Our 13.56 MHz power stages stand on a metal plate between three cross walls. The top and both long sides are still open, and RF must not get out there.

Take x from the centreline, y back from the front wall, z up from the plate.
- Walls: 189 mm wide, 47 high, at y = 0, 176 and 319. Each has a top flange reaching 14 mm forward, with M3 nuts at x = ±62, 7 mm ahead of the wall.
- Conductive gaskets, 3 x 3 mm, lie on the plate along both sides, centred at x = ±96. They want to be pressed by about a third.
- Trimmers to be set with everything closed: (-32, 28), (68, 28), (-12, 312), (12, 312).
- Cable looms start at x = ±98; the outer cover is at z = 55.5.

It is removed for service. 500 a year.

A U-shaped lid closes the top and both sides in one piece, with two bends. It is laser-cut from 1 mm 5052 aluminium. RF current goes only about 0.03 mm deep, so the thickness is for handling. The surface stays unpainted, because it has to make contact with flanges and gaskets.

Inside it is 191 mm wide, 1 mm clear of the walls on each side. The bends need that much: their 1 mm inside radius then begins just at the flanges' square ends. With 0.5 mm it would begin 0.5 mm inboard of them, and they would hold the lid 0.13 mm off the flanges there. The skirts end 2 mm above the plate and so press 1 mm into the 3 mm gaskets. Outside it measures 193 mm, so the skirts stand centred on the gaskets and 1.5 mm from the looms.

It runs from y = -14, the edge of the front flange, to 2 mm past the rear wall. Six 4 mm holes take the M3 screws with room for scatter between three separate walls. Four 5 mm holes let a screwdriver reach the trimmers; against a wavelength of 22 m they don't matter.

The part in OpenSCAD (millimetres):

```openscad
// Shield lid. Its skirts press a third into the conductive gaskets on the plate.
// Here y counts from the front face of the whole unit, 83 mm ahead of the front wall; z is up from the plate.

$fn = 96;
eps = 0.01;

FLANGE_EDGE = 7;  // from a screw to the edge of its flange
AMP_X = 50;  // the middle of each transistor
AMP_Y = 138;
OUTPUT_Y = 337;
COUPLER_Y = 58;
SHIELD_T = 1;
SHIELD_W = 189;
SHIELD_H = 47;
WALLS = [83, 259, 402];
WALL_SCREWS = [-62, 62];
SKIRT_Z = 2;
AMP_TRIMMER = [18, -27];
COUPLER_TRIMMERS = [[-12, COUPLER_Y], [12, COUPLER_Y]];

LID_HOLES = [for (y = WALLS, x = WALL_SCREWS) [x, y - FLANGE_EDGE]];
TRIMMER_HOLES = concat(
    [for (i = [-1, 1]) [AMP_TRIMMER[0] + i * AMP_X, AMP_Y + AMP_TRIMMER[1]]],
    [for (p = COUPLER_TRIMMERS) [p[0], OUTPUT_Y + p[1]]]
);

SKIRT_X = SHIELD_W / 2 + 1.5 * SHIELD_T;  // middle of the sheet; the bends begin at the ends of the walls' flanges

z = SHIELD_H + SHIELD_T / 2;
y0 = WALLS[0] - 2 * FLANGE_EDGE;
y1 = WALLS[2] + 2;

module holes(places, d) {
    for (p = places)
        translate([p[0], p[1], SHIELD_H - eps])
            cylinder(d = d, h = SHIELD_T + 2 * eps);
}

// A rectangle with its two top corners rounded.
module arch(x, bottom, top, r) {
    hull() {
        for (i = [-1, 1])
            translate([i * (x - r), top - r])
                circle(r);
        translate([-x, bottom])
            square([2 * x, 1]);
    }
}

// A strip of sheet along its middle line, bent to an inside radius of one thickness.
module folded(x, bottom, top, t, width) {
    rotate([90, 0, 0])
        linear_extrude(width)
            difference() {
                arch(x + t / 2, bottom, top + t / 2, 2 * t);
                arch(x - t / 2, bottom - 1, top - t / 2, t);
            }
}

difference() {
    translate([0, y1, 0])
        folded(SKIRT_X, SKIRT_Z, z, SHIELD_T, y1 - y0);
    holes(LID_HOLES, 4);
    holes(TRIMMER_HOLES, 5);
}
```
